Two wheels run side by side on a fixed axle, each on two sealed ball bearings 80 x 140 x 26. One kind of spacer must keep neighbouring inner rings apart, in two places.

- Distance between the inner rings: 62 in both places. The rings are about 98 across at their faces. The seals and outer rings beside them turn.
- Place A, inside a wheel: a turning sleeve of 126 bore surrounds the spacer.
- Place B, between the wheels: each wheel has a mouth of 125 bore, 26 deep up to its bearing, with 10 between the wheels. Before the axle is in, the spacer must hold the two wheels in line.
- The axle, 79.96 with a tapered nose of 71, is pushed through last. Nobody can reach the spacers then.
- Side load: 34 kN.
- Six per cart, 240 a year.

The spacer is a sleeve with a collar. The sleeve, 95 outside and 80.2 inside, presses only on the inner rings. The rings' bores are rounded by 2 at the corner, so the end faces touch them from 84 to 94 across. There they carry the 34 kN at about 24 MPa, so S355 tube will do.

Alone, it would drop out of line before the axle arrives. The collar, 124 across, prevents that. It lies within 1 mm of centre in the sleeve and within 0.5 in the wheels' mouths. The axle's nose is 4.5 smaller all round, so it always finds the bore. Between the wheels the collar enters each mouth by 22.5 and keeps both in line.

Once the axle is in, it centres the spacer and the collar runs clear. The collar stops 3.5 short of each end, away from the turning seals. One turned part fits both places.

The part in build123d (millimetres):

```python
"""Axle spacer. Its collar lies in the turning sleeve inside a wheel, or in the mouths of both wheels, which it holds in line."""

from build123d import *

CORE_RELIEF = 125
PIN_D = 80
BALL_AT = 26
TWIN_GAP = 5
SPACER_L = 2 * (TWIN_GAP + BALL_AT)


def half_section(*points):
    """Radius and height of each corner of a turned piece."""
    with BuildSketch(Plane.XZ) as sketch:
        with BuildLine():
            Polyline(*points, close=True)
        make_face()
    return sketch.sketch


def ring_section(bore, outside, length, edge=0.5, start=0):
    a, b, z0, z1 = bore / 2, outside / 2, start, start + length
    return half_section((a + edge, z0), (b - edge, z0), (b, z0 + edge), (b, z1 - edge), (b - edge, z1), (a + edge, z1), (a, z1 - edge), (a, z0 + edge))


SPACER_D = 95
SPACER_NECK, COLLAR_PLAY = 3.5, 1  # a collar holds each spacer within 1 of the axis until the axle is in, and then runs clear

with BuildPart() as spacer:
    revolve(ring_section(PIN_D + 0.2, SPACER_D, SPACER_L))
    revolve(ring_section(SPACER_D - 4, CORE_RELIEF - COLLAR_PLAY, SPACER_L - 2 * SPACER_NECK, start=SPACER_NECK))

result = spacer.part
```
